- Body of a pneumatic rotary module: guides two rack pistons, carries their pinion and passes air. 500 a year.
- Datum: pinion axis is z, underside z = 0.
- Pistons: 22 mm bores along x at y = ±18, z = 15. Each is 62 mm long and moves ±14.6 mm about x = 0.
- Pinion: 20 mm over its teeth. Bearings 24 x 5 mm from z = 0 and 21 x 5 mm from z = 23.5.
- Air arrives at the -x end at y = ±23.5, z = 30.5. Each line must reach the opposite cylinder's +x end. Pressed-in balls, 2.5 mm on top and 3.5 mm in the +y side, and M5 plugs at the +x end shut the mouths that drilling leaves open.
- Flat covers close both ends; place their fixings. At the +x end each cylinder's gasket has a 6 mm wide bay, from the bore to y = ±6, z = 22.5, which lets in air from a hole beside the bore.
- Underside: M2.5 screws at (±11, ±9.5) for a bearing plate and (±30, ±5.5) for switches.
- On top: a tower foot 24.8 (x) x 34 mm at z = 32, with an 8 mm tube on the axis and four M2.5 screws from below on a 15 mm circle. Seats for two 8 mm centring sleeves, 3 mm deep, at x = ±20, with M6 from above or M5 from below.
- Loads: 8 bar; 300 N along z.
- Room: 72 wide, 40 high.

The pistons sweep 62 + 29.2 = 91.2 mm, so the body is 92.5 mm long. At 64 mm width, 3 mm of wall stays outside each bore; hoop stress at 8 bar is 0.8 × 11 / 3 = 3 MPa.

It is milled from 6061-T6 bar, because bores, seats and drillings need cutting whatever the blank. Hard anodising gives the seals a hard running surface.

Both bearing seats are stepped from the underside, so one setting can keep them in line. A shoulder above the large bearing takes the upward push.

Two 4 mm channels carry air along the top corners. At the far end one slanting 3 mm drilling and one cross drilling, 4.1 mm apart between axes, swap the lines over. They leave walls of only about 0.8 to 1 mm, so they are drilled in a jig.

The height of 35 mm gives the tower a 3 mm deep pocket, which keeps it from turning. The M6 threads have 5.1 mm cores, so M5 screws pass through from below.

The part in CadQuery (millimetres):

```python
"""Housing."""

import math
import cadquery as cq


class Thread:
    def __init__(self, d, pitch, length, drilled):  # length of the thread, depth of its tap drill
        self.d, self.pitch, self.length, self.drilled = d, pitch, length, drilled


class Bearing:
    def __init__(self, bore, inner, outside, width):
        self.bore, self.inner, self.outside, self.width = bore, inner, outside, width


SIDES = (-1, 1)  # near, far
DRILL_POINT = 140
EDGE = 0.3  # broken edges and lead-ins
LENGTH, WIDTH, HEIGHT = 92.5, 64, 35
BEVEL, FOOT_BEVEL = 3, 4
BORE, BORE_Y, BORE_Z = 22, 18, 15  # cylinders
BORE_LEAD = 0.5  # 30 degree lead-in for the seals
LEAD_LENGTH = BORE_LEAD / math.tan(math.radians(30))
POCKET_X, POCKET_Y, POCKET_R = 25, 35, 4
POCKET_DEPTH = 3
MOUNT_PITCH, MOUNT_THREAD = 40, Thread(6, 1, 14, 24)
MOUNT_CORE, MOUNT_HEAD, MOUNT_HEAD_DEPTH = 5.1, 9.5, 12  # passes an ISO 4762 M5 screw from the underside
SLEEVE_D = 8
SLEEVE_SEAT = 3
GEAR_ROOM = 21.8
MAIN, TAIL = Bearing(15, 17.9, 24, 5), Bearing(12, 14.9, 21, 5)
MAIN_SEAT = MAIN.outside + 0.005
TAIL_SEAT = TAIL.outside - 0.01
TAIL_Z, TAIL_LIP, TAIL_FLOAT = 23.5, 18.5, 0.5
TAIL_TOP = TAIL_Z + TAIL.width
RETAINER_SCREWS = [(11 * i, 9.5 * j) for i in SIDES for j in SIDES]
RETAINER_THREAD = Thread(2.5, 0.45, 4.5, 5.5)
TOWER_Z = HEIGHT - POCKET_DEPTH
TOWER_CIRCLE = 15
TOWER_SCREWS = [
    (TOWER_CIRCLE / 2 * math.cos(math.radians(a)), TOWER_CIRCLE / 2 * math.sin(math.radians(a)))
    for a in (45, 135, 225, 315)
]
TOWER_HEAD, TOWER_HEAD_DEPTH = 5, 1.9
TUBE_SHANK = 8
HOLDER_X = 30
HOLDER_PITCH = 11
HOLDER_SCREWS = [(i * HOLDER_X, j * HOLDER_PITCH / 2) for i in SIDES for j in SIDES]
DOWEL_D = 2.5
DOWEL_DEPTH = 4
DOWEL_PRESS = 0.02
DOWELS = [(3, 32), (0, 10)]
REAM_STOCK, REAM_ROOM = 0.2, 0.6
SCREW_Y, SCREW_Z, SCREW_HOLE = 29.5, 5, 2.9
COVER_THREAD = Thread(2.5, 0.45, 6.5, 8)
PORT_SCREWS = [(-SCREW_Y, SCREW_Z), (SCREW_Y, SCREW_Z), (0, 4.5)]
END_SCREWS = [(s * SCREW_Y, z) for s in SIDES for z in (SCREW_Z, HEIGHT - SCREW_Z)] + [(-4, HEIGHT - 2.5), (4, 2.5)]
TIE_AT, TIE_THREAD = (0, 23), Thread(4, 0.7, 8, 10)  # upper screw of the -x cover
CHANNEL_Y = 23.5
CHANNEL_Z = 30.5
CHANNEL_D = 4  # long channels in the housing
INLET_D = 2.8
DROP_X, DROP_Y, DROP_BALL, BALL_PRESS = 41, -7.3, 2.5, 0.05
DROP_Z, OUTLET_DEPTH = 23, LENGTH / 2 - DROP_X + 1.5  # where the drop turns toward the +x cover
CROSSING_X, CROSSING_Z, CROSSING_BALL = 34.5, 28.7, 3.5  # from the far side to the drop
CROSSING_MOUTH = cq.Vector(CROSSING_X, WIDTH / 2, CROSSING_Z)
CROSSING = cq.Vector(DROP_X, DROP_Y, CROSSING_Z) - CROSSING_MOUTH
SLANT_Y, SLANT_Z, SLANT_END, SLANT_D = 6, 22.5, 20, 3  # from beside the far cylinder, under the crossing, to the near channel
SLANT_MOUTH = cq.Vector(LENGTH / 2, SLANT_Y, SLANT_Z)
SLANT = (cq.Vector(SLANT_END, -CHANNEL_Y, CHANNEL_Z) - SLANT_MOUTH).normalized()
SLANT_START, SLANT_DEPTH = SLANT_MOUTH - SLANT * 2, 41.5
CHANNEL_THREAD = Thread(5, 0.8, 6.5, 8)
BORES = [(s * BORE_Y, BORE_Z) for s in SIDES]
CHANNELS = [(s * CHANNEL_Y, CHANNEL_Z) for s in SIDES]
MOUNTS = [(s * MOUNT_PITCH / 2, 0) for s in SIDES]
UP = (0, 0, 1)
DOWN = (0, 0, -1)
LEFT = (-1, 0, 0)
RIGHT = (1, 0, 0)


def facing(way, point):
    """A place whose z axis points along way."""
    return cq.Location(cq.Plane(origin=point, normal=way))


def on_end(way, x, places):
    return [facing(way, (x, y, z)) for y, z in places]


def on_level(way, z, places):
    return [facing(way, (x, y, z)) for x, y in places]


def point_length(d):
    return d / 2 / math.tan(math.radians(DRILL_POINT / 2))


def turned(*profile):
    """A cutter from its half profile in (r, z), which starts and ends on the axis."""
    return cq.Workplane("XZ").polyline(profile).close().revolve(360, (0, 0, 0), (0, 1, 0))


def sink(d, depth, lead=0):
    """A flat-bottomed hole, with a 45 degree lead-in."""
    mouth = [(d / 2 + lead, 0), (d / 2, -lead)] if lead else [(d / 2, 0)]
    return turned((0, 0), *mouth, (d / 2, -depth), (0, -depth))


def drill(d, depth):
    return turned((0, 0), (d / 2, 0), (d / 2, -depth), (0, -depth - point_length(d)))


def core(thread):
    """The stock tap drill for a thread."""
    return round((thread.d - thread.pitch) * 20) / 20


def tap(thread):
    return drill(core(thread), thread.drilled).union(sink(thread.d, thread.length))


def ream(d, depth):
    return drill(round(d - REAM_STOCK, 1), depth + REAM_ROOM).union(sink(d, depth, EDGE))


def cut_at(body, places, *cutters):
    """The body with every cutter taken out at every place."""
    for cutter in cutters:
        for place in places:
            body = body.cut(cq.Workplane(obj=cutter.val().moved(place)))
    return body


def body_corners():
    """The outline that housing and covers share, anticlockwise in (y, z)."""
    far = [(WIDTH / 2 - FOOT_BEVEL, 0), (WIDTH / 2, FOOT_BEVEL), (WIDTH / 2, HEIGHT - BEVEL), (WIDTH / 2 - BEVEL, HEIGHT)]
    return far + [(-y, z) for y, z in reversed(far)]


housing = cq.Workplane("YZ", origin=(-LENGTH / 2, 0, 0)).polyline(body_corners()).close().extrude(LENGTH)
cylinder = turned(
    (0, 0),
    (BORE / 2 + BORE_LEAD, 0),
    (BORE / 2, -LEAD_LENGTH),
    (BORE / 2, LEAD_LENGTH - LENGTH),
    (BORE / 2 + BORE_LEAD, -LENGTH),
    (0, -LENGTH),
)
housing = cut_at(housing, on_end(LEFT, -LENGTH / 2, BORES), cylinder)

# Pinion bore, stepped from the underside
housing = cut_at(
    housing,
    [facing(DOWN, (0, 0, 0))],
    sink(MAIN_SEAT, MAIN.width, EDGE),
    sink(GEAR_ROOM, TAIL_Z),
    sink(TAIL_LIP, TAIL_TOP + TAIL_FLOAT),
)
housing = cut_at(housing, [facing(DOWN, (0, 0, TAIL_Z))], sink(TAIL_SEAT, TAIL.width, EDGE))
housing = cut_at(housing, [facing(UP, (0, 0, TOWER_Z))], sink(TUBE_SHANK, TOWER_Z - TAIL_TOP, EDGE))
housing = cut_at(
    housing,
    on_level(DOWN, TAIL_TOP, TOWER_SCREWS),
    sink(TOWER_HEAD, TOWER_HEAD_DEPTH),
    sink(SCREW_HOLE, HEIGHT - TAIL_TOP),
)
housing = cut_at(housing, on_level(DOWN, 0, HOLDER_SCREWS), tap(COVER_THREAD))
housing = cut_at(housing, on_level(DOWN, 0, RETAINER_SCREWS), tap(RETAINER_THREAD))

# Mounting face
pocket = (
    cq.Workplane("XY", origin=(0, 0, TOWER_Z))
    .rect(POCKET_X, POCKET_Y)
    .extrude(POCKET_DEPTH)
    .edges("|Z")
    .fillet(POCKET_R)
)
pocket_rim = cq.selectors.BoxSelector(
    (-POCKET_X / 2 - 1, -POCKET_Y / 2 - 1, HEIGHT - 1), (POCKET_X / 2 + 1, POCKET_Y / 2 + 1, HEIGHT + 1)
)
housing = housing.cut(pocket).faces(">Z").edges(pocket_rim).chamfer(EDGE)
housing = cut_at(
    housing,
    on_level(UP, HEIGHT, MOUNTS),
    sink(SLEEVE_D, SLEEVE_SEAT, EDGE),
    sink(MOUNT_CORE, MOUNT_THREAD.drilled),
)
housing = cut_at(
    housing,
    on_level(UP, HEIGHT - SLEEVE_SEAT, MOUNTS),
    sink(MOUNT_THREAD.d, MOUNT_THREAD.length - SLEEVE_SEAT, EDGE),
)
housing = cut_at(housing, on_level(DOWN, 0, MOUNTS), sink(MOUNT_HEAD, MOUNT_HEAD_DEPTH, EDGE))

# Cover screws and dowels
housing = cut_at(
    housing,
    on_end(LEFT, -LENGTH / 2, PORT_SCREWS) + on_end(RIGHT, LENGTH / 2, END_SCREWS),
    tap(COVER_THREAD),
)
housing = cut_at(housing, on_end(LEFT, -LENGTH / 2, [TIE_AT]), tap(TIE_THREAD))
housing = cut_at(
    housing,
    on_end(LEFT, -LENGTH / 2, DOWELS) + on_end(RIGHT, LENGTH / 2, DOWELS),
    ream(DOWEL_D - DOWEL_PRESS, DOWEL_DEPTH),
)

# Air to the blind ends
housing = cut_at(housing, on_end(LEFT, -LENGTH / 2, CHANNELS), sink(CHANNEL_D, LENGTH))
housing = cut_at(housing, on_end(RIGHT, LENGTH / 2, CHANNELS), tap(CHANNEL_THREAD))
housing = cut_at(housing, [facing(SLANT * -1, SLANT_START)], drill(SLANT_D, SLANT_DEPTH))
housing = cut_at(
    housing,
    [facing(CROSSING * -1, CROSSING_MOUTH - CROSSING.normalized())],
    drill(CROSSING_BALL - BALL_PRESS, CROSSING.Length + 1),
)
housing = cut_at(housing, [facing(UP, (DROP_X, DROP_Y, HEIGHT))], drill(DROP_BALL - BALL_PRESS, HEIGHT - DROP_Z))
housing = cut_at(housing, on_end(RIGHT, LENGTH / 2, [(DROP_Y, DROP_Z)]), drill(INLET_D, OUTLET_DEPTH))

result = housing
```
